This part carries a truck's door glass on a roller at its end. Take the pivot axis as origin, x away from the drive side, and z = 0 on the upper face of the toothed sector beneath.

The pivot journal is 15.75 mm, and a 19 mm flange on it has its underside at z = 3.7. The sector drives the arm through a stud at (-55, 0) with a 5.8 mm tail. There the sector has a raised 23 mm pad at z = 2.3, the only place where the two may touch. The sector reaches 19 mm past the pivot in x. A fixed plate lies at z = -4. A spring covers the pivot and the drive stud from z = 5.7 upwards.

The roller's stud, also with a 5.8 mm tail, sits at (265.3, 61.1) on a face at z = 4.3.

Worst load: 240 N down at the roller, at any point of an 81° swing. Rainwater reaches it. We need 20,000 a year.

Between the sector and the pivot flange there is 3.7 mm. A 3 mm sheet fits, standing 0.3 mm off the sector with 0.4 mm of end play. The material is S355: blanked, pressed, trimmed, pierced and zinc plated.

Three pressed steps set the heights. The tail rises 2 mm above the hub to seat on the pad, and its top stays 0.4 mm under the spring. Past the hub the arm drops 3 mm, still 1.3 mm above the plate. The tip rises 4 mm to the roller's seat. The steps are gentle ramps with 6 mm inside bends, and every hole lies in a flat.

In plan the arm has a 30° dogleg and tapers with the bending moment: nominally 44 mm wide at the pivot, 33.5 at the knee, 23.5 at the tip. At the knee the stress is 240 N × 168 mm / 561 mm³ = 72 MPa. Across the pivot hole it is about the same, far below yield.

CAD program (CadQuery, mm):

```python
"""Lift arm.

Here z = 0 is the face of the fixed plate, 4 mm below the sector's upper face.
"""

from math import asin, atan2, cos, pi, radians, sin, sqrt, tan
import cadquery as cq

BOSS_H = 1
SHEET_T, ARM_BEND_R = 3, 6
SEAT_RELIEF = 0.3  # the arm is riveted down on the emboss alone, and stands clear of the sector's face
SECTOR_Z = BOSS_H
SECTOR_TOP = SECTOR_Z + SHEET_T
ARM_Z = SECTOR_TOP + SEAT_RELIEF
ARM_TOP = ARM_Z + SHEET_T
TAIL_RISE, TIP_RISE = 2, 4
PIVOT_BORE, STUD_HOLE_D = 16, 6
SPRING_STUD_AT = 55
INNER_LEG, INNER_ANGLE, OUTER_LEG, OUTER_ANGLE = 113.5, -5, 168, 25
TAIL_W, ROOT_W, KNEE_W, TIP_W, KNEE_R = 26, 44, 33.5, 23.5, 65
TAIL_STEP, HUB_STEP, TIP_STEP = (15.5, 19.5), (24.5, 30.5), (11, 20)  # top and foot, from each hole
ARM_BLOCK_ENDS = (-90, 300)
ARM_BLOCK_W = 180
BLOCK_H = 20


def polar(radius, angle):
    return cq.Vector(radius * cos(radians(angle)), radius * sin(radians(angle)), 0)


SPRING_STUD = cq.Vector(-SPRING_STUD_AT, 0, 0)
KNEE = polar(INNER_LEG, INNER_ANGLE)
TIP = KNEE + polar(OUTER_LEG, OUTER_ANGLE)


def corner(point, radius=0):
    return point.x, point.y, radius


def rounded(workplane, corners):
    """A closed outline from corners (x, y, radius)."""
    points = [cq.Vector(x, y, 0) for x, y, _ in corners]
    outline = workplane
    for i, (x, y, radius) in enumerate(corners):
        draw = outline.lineTo if i else outline.moveTo
        if not radius:
            outline = draw(x, y)
            continue
        point = points[i]
        back = (points[i - 1] - point).normalized()
        ahead = (points[(i + 1) % len(points)] - point).normalized()
        half = back.getAngle(ahead) / 2
        start = point + back * (radius / tan(half))
        middle = point + (back + ahead).normalized() * (radius / sin(half) - radius)
        end = point + ahead * (radius / tan(half))
        outline = draw(start.x, start.y).threePointArc((middle.x, middle.y), (end.x, end.y))
    return outline.close()


def ramp(top, foot, height, under, start=0):
    """Half section of a pressed step, at a depth `under` the sheet's raised face."""
    shift = under * tan(atan2(height, foot - top) / 2)
    root_r = ARM_BEND_R + under
    toe = foot - shift + root_r * tan(atan2(height, foot - top) / 2) + 0.1
    return [(start, -under - 1, 0), (toe, -under - 1, 0), (toe, -under, 0), (foot - shift, -under, root_r),
            (top - shift, height - under, ARM_BEND_R + SHEET_T - under), (start, height - under, 0)]


def turned(section, origin):
    """A half section turned about the vertical through origin."""
    return rounded(cq.Workplane("YZ", origin=origin), section).revolve(360, (0, 0), (0, 1))


def arm_corners():
    """The arm in plan."""
    tail, root, knee, tip = (width / 2 for width in (TAIL_W, ROOT_W, KNEE_W, TIP_W))
    tail_y = tail * tan(pi / 4 - asin((root - tail) / SPRING_STUD_AT) / 2)
    lower, upper = ([(-SPRING_STUD_AT - tail, side * tail_y, tail - 0.2), (0, side * root, ROOT_W),
                     corner(KNEE + polar(knee, (INNER_ANGLE + OUTER_ANGLE) / 2 + side * 90), KNEE_R),
                     corner(TIP + polar(tip * sqrt(2), OUTER_ANGLE + side * 45), tip - 0.1)] for side in (-1, 1))
    return lower + upper[::-1]


def arm_form(under):
    """All that lies behind the arm's front (under = 0) or its back (under = SHEET_T)."""
    left, right = ARM_BLOCK_ENDS
    block = (
        cq.Workplane("XZ")
        .polyline([(left, -BLOCK_H), (right, -BLOCK_H), (right, ARM_Z - under), (0, ARM_Z - under),
                   (0, ARM_TOP - under), (left, ARM_TOP - under)])
        .close()
        .extrude(ARM_BLOCK_W / 2, both=True)
    )
    hub = turned(ramp(*HUB_STEP, SHEET_T, under), (0, 0, ARM_Z))
    tail = turned(ramp(*TAIL_STEP, TAIL_RISE, under), (-SPRING_STUD_AT, 0, ARM_TOP))
    tip_plane = cq.Plane(
        origin=(TIP.x, TIP.y, ARM_Z), xDir=polar(-1, OUTER_ANGLE), normal=polar(1, OUTER_ANGLE + 90)
    )
    tip = rounded(cq.Workplane(tip_plane), ramp(*TIP_STEP, TIP_RISE, under, start=-TIP_W)).extrude(TIP_W, both=True)
    return block.union(hub).union(tail).union(tip)


blank = (
    rounded(cq.Workplane("XY"), arm_corners())
    .extrude(12)
    .faces(">Z")
    .workplane(origin=(0, 0, 0))
    .hole(PIVOT_BORE)
    .pushPoints([(SPRING_STUD.x, SPRING_STUD.y), (TIP.x, TIP.y)])
    .hole(STUD_HOLE_D)
)

result = blank.intersect(arm_form(0)).cut(arm_form(SHEET_T))
```
